We need 3,000 a year of the tube that holds a servo motor's stator and joins its two end shields. Stations run from its front face; the rear shield's face is at 130. The steel stator stack, 84.1 mm across, lies from 28 to 96 and must not turn under 16 Nm or creep, from −20 to 110 °C. Its notch, 4.3 wide and 1.8 deep, is skewed 20° over the stack's length and lies on top only at the middle, at 62. Each shield enters with an 84.95 mm spigot, 8.5 long, carrying an O-ring that fills an 85 mm bore, and is clocked by a 4 mm dowel at 19 across, 44 down. Four 5 mm tie bolts run the full length at ±45 across and ±29 up. M8 mounting screws on a 115 mm circle go in from behind the front shield. On top, two 25 mm square sockets sit at 114.5, 14 either side of centre, with M3 screws on a 20 mm square and leads passing below. A label, 47 mm wide, is glued on top from 9 to 85. All joints are IP65.

The section is the same from end to end apart from machining, so it is extruded in 6063-T6 and sawn to 130 mm. Side channels 5.4 mm wide come with the profile and take the tie bolts, which saves drilling four holes 130 mm deep.

The stack seat is bored to 84.0, 0.1 tight. Heating by 130 K opens it 0.26 mm for assembly. At 110 °C the grip is nearly gone, so two 4 mm pin holes go in from the top: one into the stack's notch at 62, one 0.5 mm in front of the stack, where the skew puts the notch 7 mm aside. Both holes break into the bore; the pressed pins and the label glued over them keep it tight. An 82 mm bore behind the stack forms its stop.

Both ends have 85 mm seats with a lead-in of about 20° for the O-rings. The corner beads are cut away for 37.5 mm to make room for the M8 screws. The socket pad is milled flat, with 14 mm lead passages, gasket seats 1.2 deep and blind M3 holes that keep the housing tight.

The part in CadQuery (millimetres):

```python
"""Main housing.

Its front face is z = 0, rearward positive, and y is up. Sizes that end in _AT, STACK_END, STATOR_PINS and the stations in PAD_HOLES
count from the front shield's mounting face, which lies FLANGE_T ahead of z = 0.
"""

import math
import cadquery as cq

FLANGE_T = 8
MOUNT_PCD = 115
HOUSING_L = 130
SIDE_X, TOP_Y, LIP_Y = 47.5, 48.5, 49
PANEL_HALF, PANEL_SLOPE, GROOVE_Y, GROOVE_X = 12, 20, 18, 42
TIE_X, TIE_Y, CHANNEL_W, LIP_T = 45, 29, 5.4, 1.5
BEAD_XY, BEAD_R = 39.7, 5.5
RELIEF_D, RELIEF_L = 16, 37.5  # room for the M8 mounting screws
SOCKET_X = 14
SOCKET_AT = 122.5
SOCKET_HOLES = 20
PAD_Y, PAD_W, PAD_L = 48.3, 54, 28
GASKET_SEAT_D = 22
GASKET_FITTED = 1.2
PASSAGE_D = 14
SPIGOT_D = 85
SEAT_L = 9
SEAT_LEAD, SEAT_LEAD_L = 0.6, 1.6  # 20 degrees, for the O-ring
DOWEL_D = 4
DOWEL_L = 12
DOWEL_OUT = 5
DOWEL_SPOT = (19, -44)
CLEAR_BORE = 82
ENTRY_BORE = 84.6
LEAD_IN = 0.5
PITCH = {2.5: 0.45, 3: 0.5, 4: 0.7, 5: 0.8, 6: 1}
STATOR_D = 84
STACK_AT = 36
STACK_L = 68
STACK_PLAY = 0.5  # between the stack and the pin before it
PRESS_FIT = 0.02
STATOR_PIN_L = 8
STACK_END = STACK_AT + STACK_L
WINDOW_Y = 30.6


def slope(degrees):
    return math.tan(math.radians(degrees))


def polar(r, degrees):
    return r * math.cos(math.radians(degrees)), r * math.sin(math.radians(degrees))


def four(x, y):
    return [(x, y), (-x, y), (-x, -y), (x, -y)]


MOUNT_HOLES = four(*polar(MOUNT_PCD / 2, 45))
WINDOWS = [(SOCKET_X, WINDOW_Y), (-SOCKET_X, WINDOW_Y)]  # power, signal
SOCKET_SCREWS = four(SOCKET_HOLES / 2, SOCKET_HOLES / 2)
HOUSING_DOWEL_HOLE = (DOWEL_D - PRESS_FIT, DOWEL_L - DOWEL_OUT + 1)
STATOR_PINS = (STACK_AT - STACK_PLAY - DOWEL_D / 2, STACK_AT + STACK_L / 2)  # under the label: one stands before the stack, one in its top notch
PAD_HOLES = [(x + dx, SOCKET_AT + dz) for x in (SOCKET_X, -SOCKET_X) for dx, dz in SOCKET_SCREWS]


def bend(before, corner, after, radius):
    """Start, middle and end of the arc that rounds a corner."""
    u, v = (before - corner).normalized(), (after - corner).normalized()
    half = u.getAngle(v) / 2
    run = radius / math.tan(half)
    return corner + u * run, corner + (u + v).normalized() * (radius / math.sin(half) - radius), corner + v * run


def outline(corners):
    """A closed wire through corners (x, y), or (x, y, r) where they are rounded."""
    spots = [cq.Vector(c[0], c[1]) for c in corners]
    turns = [bend(spots[k - 1], spots[k], spots[(k + 1) % len(spots)], c[2]) if c[2:] else (spots[k],) for k, c in enumerate(corners)]
    last = turns[-1][-1]
    wire = cq.Workplane("XY").moveTo(last.x, last.y)
    for turn in turns:
        if (turn[0] - last).Length > 1e-6:
            wire = wire.lineTo(turn[0].x, turn[0].y)
        if len(turn) == 3:
            wire = wire.threePointArc((turn[1].x, turn[1].y), (turn[2].x, turn[2].y))
        last = turn[-1]
    return wire.close()


def turned(*corners):
    """A round feature from its half section (r, z)."""
    return cq.Workplane("XZ").polyline(corners).close().revolve(360, (0, 0), (0, 1))


def all_round(quarter):
    """The first quadrant's corners, mirrored into the other three."""
    half = quarter + [(-x, y, *r) for x, y, *r in reversed(quarter)]
    return half + [(-x, -y, *r) for x, y, *r in half]


def pin_hole(d, depth):
    """A blind hole from z = 0 down, with a lead-in."""
    return turned((0, 0), (d / 2 + 0.3, 0), (d / 2, -0.3), (d / 2, -depth), (0, -depth - d / 2 * slope(31)))


def seat(face, way):
    """Path (r, z) of a housing's spigot seat, with the O-ring's lead-in."""
    r = SPIGOT_D / 2
    return [(r + SEAT_LEAD, face), (r, face + way * SEAT_LEAD_L), (r, face + way * SEAT_L)]


def profile_corners():
    """Side panels, eight open bolt channels, and a bead at each corner."""
    c0, c1, r = TIE_Y - CHANNEL_W / 2, TIE_Y + CHANNEL_W / 2, CHANNEL_W / 2
    lip0, lip1, floor = c0 - LIP_T, c1 + LIP_T, TIE_X - r
    return all_round([(SIDE_X, PANEL_HALF, 1), (SIDE_X - (GROOVE_Y - PANEL_HALF) * slope(PANEL_SLOPE), GROOVE_Y, 0.8), (GROOVE_X - 1.5, GROOVE_Y + 1.5, 1.5), (GROOVE_X - 1.5, lip0, 1.5),
                      (SIDE_X, lip0, 0.6), (SIDE_X, c0, 0.6), (floor, c0, r), (floor, c1, r), (SIDE_X, c1, 0.6), (SIDE_X, lip1, 0.6),
                      (BEAD_XY, lip1, 0.8), (BEAD_XY, BEAD_XY, BEAD_R), (lip1, BEAD_XY, 0.8),
                      (lip1, LIP_Y, 0.6), (c1, LIP_Y, 0.6), (c1, floor, r), (c0, floor, r), (c0, LIP_Y, 0.6), (lip0 + 0.3, LIP_Y, 0.6), (lip0 - 0.2, TOP_Y, 0.6)])


STATOR_FROM, STATOR_STOP = STACK_AT - FLANGE_T, STACK_END - FLANGE_T
HOUSING_FRONT_BORE = [*seat(0, 1), (ENTRY_BORE / 2, SEAT_L + 2 * LEAD_IN), (ENTRY_BORE / 2, STATOR_FROM - 4 * LEAD_IN), (STATOR_D / 2, STATOR_FROM),
                      (STATOR_D / 2, STATOR_STOP), (CLEAR_BORE / 2, STATOR_STOP)]
HOUSING_REAR_BORE = [*seat(HOUSING_L, -1), (CLEAR_BORE / 2, HOUSING_L - SEAT_L)]
PAD_TAP = (3, 4, 4.8)  # thread, its depth, the drill's depth; blind, to keep the housing tight

housing = (
    outline(profile_corners())
    .extrude(HOUSING_L)
    .cut(turned((0, 0), *HOUSING_FRONT_BORE, *reversed(HOUSING_REAR_BORE), (0, HOUSING_L)))
    .cut(cq.Workplane("XY").pushPoints(MOUNT_HOLES).circle(RELIEF_D / 2).extrude(RELIEF_L))
    .cut(cq.Workplane("XY").box(PAD_W, 2, PAD_L).translate((0, PAD_Y + 1, SOCKET_AT - FLANGE_T)))
)

# the pad's holes, drilled down from its face
pad = cq.Workplane("XZ", origin=(0, PAD_Y, -FLANGE_T))
sockets = [(x, SOCKET_AT) for x, _ in WINDOWS]
thread, thread_l, drill_l = PAD_TAP
housing = (
    housing
    .cut(pad.pushPoints(sockets).circle(PASSAGE_D / 2).extrude(TOP_Y - WINDOW_Y))
    .cut(pad.pushPoints(sockets).circle(GASKET_SEAT_D / 2).extrude(GASKET_FITTED))
    .cut(pad.pushPoints(PAD_HOLES).circle(thread / 2).extrude(thread_l))
    .cut(pad.pushPoints(PAD_HOLES).circle((thread - PITCH[thread]) / 2).extrude(drill_l))
)

dowel_hole = pin_hole(*HOUSING_DOWEL_HOLE)
housing = (
    housing
    .cut(dowel_hole.rotate((0, 0, 0), (1, 0, 0), 180).translate((*DOWEL_SPOT, 0)))
    .cut(dowel_hole.translate((*DOWEL_SPOT, HOUSING_L)))
)

stator_pin_hole = pin_hole(DOWEL_D - PRESS_FIT, STATOR_PIN_L).rotate((0, 0, 0), (1, 0, 0), -90)
for z in STATOR_PINS:
    housing = housing.cut(stator_pin_hole.translate((0, TOP_Y, z - FLANGE_T)))

result = housing
```
